- Handle of a pluggable optical module: one finger swings it 90° forward to unlatch, then pulls the module out.
- Datum: pivot axis; x rearward, z up, y from the module's middle, in mm.
- Pivot pins: 1.2 diameter; heads' undersides at y ±9.2.
- Driven studs: 1.1 diameter, reaching y 9.3, at x −0.7, z −2.3 when shut. The swing must move them straight forward 2.0 against 10 N in all, then hold them there.
- The sliding part that carries the studs: outside at y 8.4.
- Detent pip on the body: x 2.0, z −5.65, top at y 8.4.
- Fibre port: stays open when shut; 12.7 wide, down to z −9. Below it the body's front is at x 0.
- Bears 30 N at the finger; module 19 wide at most.
- 200,000 a year, indoors, 0 to 70 °C.

The cheeks must flex past the detent at every swing and still carry a pull, so the bail is 0.5 mm spring steel, 301, stamped and bent into a U. Its cheeks start at y 8.5, 0.1 mm clear of the slider. The finger bar is 2.2 mm wide and lies at z −10.5 to −10, below the port and just ahead of the body.

A curved slot in each cheek, 1.3 mm wide, drives the stud. Its ramp and knee take the loaded stud from 2.4 to 3.55 mm off the pivot in the first 60° of swing. The rest is an arc about the pivot, which holds the stud still. The 10 N takes up 0.1 mm of play at the stud and 0.1 mm at the pivot pin, so the arc's middle radius is 3.75 mm: the stud ends 3.55 mm off the pivot and has moved √(3.55² − 2.3²) − 0.7 = 2.0 mm. An arc of 3.62 mm would move it only 1.83 mm. The arc's inner edge, on which the loaded stud bears, is left whole: a 0.6 mm slit in it would let the stud drop 0.13 mm and slide back some 0.2 mm. Averaged over the first 60°, the finger needs 10 × 2.0 / (1.05 rad × 10 mm) = 1.9 N before friction.

A pressed dimple stands 0.25 mm inward and has to climb 0.15 mm over the pip, which keeps the bail shut.

The model, in OpenSCAD:

```openscad
// Bail.

$fn = 96;
eps = 0.01;

CHEEK_Y = 7.9;
SHEET = 0.4;
BAIL_T = 0.5;
BAIL_R = 2.0;
PLAY = 0.1;      // at cast and moulded faces
CUT_PLAY = 0.2;  // at punched edges
STROKE = 2.1;
SWING = 90;
PIN_D = 1.2;
STUD_AT = [-0.7, -2.3];
STUD_D = 1.1;
// cam slot; its arc lies further out, as the load takes up the play at stud and pin
KNEE_ANGLE = -85;
TAKE_UP = 0.13;
DIMPLE_AT = [2.7, -5.3];
DIMPLE_D = 0.5;
DIMPLE_H = 0.25;
EYE_D = PIN_D + CUT_PLAY;
CAM_W = STUD_D + CUT_PLAY;
YOKE_Y = CHEEK_Y + PLAY + SHEET;
BAIL_Y = YOKE_Y + PLAY + BAIL_T;
BAR_X = [-2.3, -0.1];
BAR_Z = -10.5;
CHEEK_OUTLINE = [
    [BAR_X[0], -6.5, 2], [-1.9, 1.6, 1], [2.1, 1.6, 1.5], [4.5, -2.3, 1], [4.5, -6.9, 0.8], [3.0, -6.9, 0.5],
    [2.5, -6.3, 0.5], [0.8, -6.3, 0.8], [BAR_X[1], -7.6, 0.5]];

bend_z = BAR_Z + BAIL_T + BAIL_R;

// The point at an angle about the pivot.
function polar(radius, angle) = radius * [cos(angle), sin(angle)];

function arc(radius, from, to) =
    let (n = ceil($fn * abs(to - from) / 360))
    [for (i = [0 : n]) polar(radius, from + (to - from) * i / n)];

function xy(p) = [p[0], p[1]];
function unit(v) = v / norm(v);

// The points that round corner p, on the way from a to b.
function corner(a, p, b) =
    let (radius = len(p) == 3 ? p[2] : 0)
    radius == 0 ? [xy(p)] :
    let (
        u = unit(xy(a) - xy(p)),
        w = unit(xy(b) - xy(p)),
        half = acos(u * w) / 2,
        centre = xy(p) + unit(u + w) * radius / sin(half),
        start = xy(p) + u * radius / tan(half) - centre,
        from = atan2(start[1], start[0]),
        turn = sign(cross(-u, w)) * (180 - 2 * half)
    )
    [for (q = arc(radius, from, from + turn)) centre + q];

// A polygon of [u, v] or [u, v, corner radius].
module outline(points) {
    n = len(points);
    polygon([
        for (i = [0 : n - 1])
            each corner(points[(i + n - 1) % n], points[i], points[(i + 1) % n])
    ]);
}

// Upright plane y from the middle, on the near side; it looks outward.
module side(y) {
    translate([0, -y, 0]) rotate([90, 0, 0]) children();
}

// A bent U, as a section across x: its web's outside lies at web_z.
module channel(half_width, web_z, end_z, thickness, radius) {
    inner_z = web_z + thickness;
    inner_width = half_width - thickness;
    outline([
        [-half_width, web_z, radius + thickness], [-half_width, end_z], [-inner_width, end_z],
        [-inner_width, inner_z, radius], [inner_width, inner_z, radius],
        [inner_width, end_z], [half_width, end_z], [half_width, web_z, radius + thickness]]);
}

// The stud's way in the bail, about the pivot: a ramp that gives the stroke, then a dwell.
module cam_slot() {
    x = STUD_AT[0] - STROKE;
    z = STUD_AT[1];
    radius = norm([x, z]) + TAKE_UP;
    end = atan2(z, x) + SWING;
    inner = radius - CAM_W / 2;
    outer = radius + CAM_W / 2;

    // dwell
    polygon(concat(arc(inner, KNEE_ANGLE, end), arc(outer, end, KNEE_ANGLE)));
    for (angle = [KNEE_ANGLE, end])
        rotate(angle) translate([radius, 0]) circle(d = CAM_W);

    // ramp
    hull() {
        translate(STUD_AT) circle(d = CAM_W);
        translate(polar(radius, KNEE_ANGLE)) circle(d = CAM_W);
    }
}

// The detent dimple's cone, rising inward from plane y.
module dimple(y, tip_radius = 0) {
    side(y)
        translate([DIMPLE_AT[0], DIMPLE_AT[1], 0])
            mirror([0, 0, 1])
                rotate_extrude()
                    outline([
                        [0, -eps], [DIMPLE_D / 2 + DIMPLE_H + eps, -eps],
                        [DIMPLE_D / 2, DIMPLE_H, tip_radius], [0, DIMPLE_H]]);
}

module cheek() {
    difference() {
        union() {
            side(BAIL_Y - BAIL_T)
                linear_extrude(BAIL_T)
                    difference() {
                        outline(concat([[BAR_X[0], bend_z]], CHEEK_OUTLINE, [[BAR_X[1], bend_z]]));
                        circle(d = EYE_D);
                        cam_slot();
                    }

            // detent dimple
            dimple(BAIL_Y - BAIL_T, BAIL_T / 2);
        }
        dimple(BAIL_Y);
    }
}

// finger bar
module bar() {
    translate([BAR_X[0], 0, 0])
        rotate([90, 0, 90])
            linear_extrude(BAR_X[1] - BAR_X[0])
                channel(BAIL_Y, BAR_Z, bend_z + PLAY, BAIL_T, BAIL_R);
}

union() {
    for (far = [0, 1])
        mirror([0, far, 0]) cheek();
    bar();
}
```
